Three drive modules stand on the floor in a triangle. We need the outer member that holds two neighbouring modules at their distance.

It runs between two upright steel faces, each 20 mm high and 3 mm thick. On the member's centreline, 646 mm from the platform's centre, the faces are 665.8 mm apart. Each face stands at 30° to that centreline, and they open outward, so the outer side of the member is the longer one. A second member, nearer the centre, shares the work.

Allow 700 N along the member when the cockpit is thrown sideways. It is used in dry rooms and stays put once installed. Both ends will be all but closed by the faces. We need 900 a year.

This is a strut with two slanted ends and little load, so a length of 20 × 20 × 2 mm S235 tube does it. The section matches the 20 mm height of the faces. Its area is about 137 mm², so 700 N gives 5 MPa.

The saw cuts both ends 60° from square, in opposite directions. The tube is 665.8 mm long on its centreline and about 700 mm along the outer side. Each cut lies flat on its face and can be welded there without packing.

The faces all but close both ends. A 3 mm hole in the middle of the underside lets hot air out during welding and powder coating, and it is out of sight there. The tube needs no other machining.

The part in OpenSCAD (millimetres):

```openscad
// Outer link. It lies along X, its centreline starting at the origin, with Y up and its longer, outer side toward -Z.

$fn = 96;

TUBE = 20;
WALL = 2;
TUBE_R = 3;
SHEET = 3;
VENT = 3;
MODULE_L = 780;
LINK_RAIL = 646;
START = 60;
END = -60;
eps = 0.01;

// Centreline length between the two steel faces, for a member this far from the platform's centre.
function link_length(distance) = 2 * (distance * cos(30) - MODULE_L / 2 - SHEET) / sin(30);

length = link_length(LINK_RAIL);
over = TUBE;

module rounded_square(size, r) {
    offset(r = r)
        square(size - 2 * r, center = true);
}

module tube(l) {
    rotate([90, 0, 90])
        linear_extrude(l)
            difference() {
                rounded_square(TUBE, TUBE_R);
                rounded_square(TUBE - 2 * WALL, TUBE_R - WALL);
            }
}

// Side view of the link, with its two slanted ends
module side_profile() {
    polygon([
        [-over * tan(START), -over],
        [length - over * tan(END), -over],
        [length + over * tan(END), over],
        [over * tan(START), over]
    ]);
}

difference() {
    intersection() {
        translate([-over, 0, 0])
            tube(length + 2 * over);
        rotate([90, 0, 0])
            linear_extrude(2 * over, center = true)
                side_profile();
    }
    translate([length / 2, -TUBE / 2 - eps, 0])
        rotate([-90, 0, 0])
            cylinder(d = VENT, h = WALL + 1 + eps);
}
```
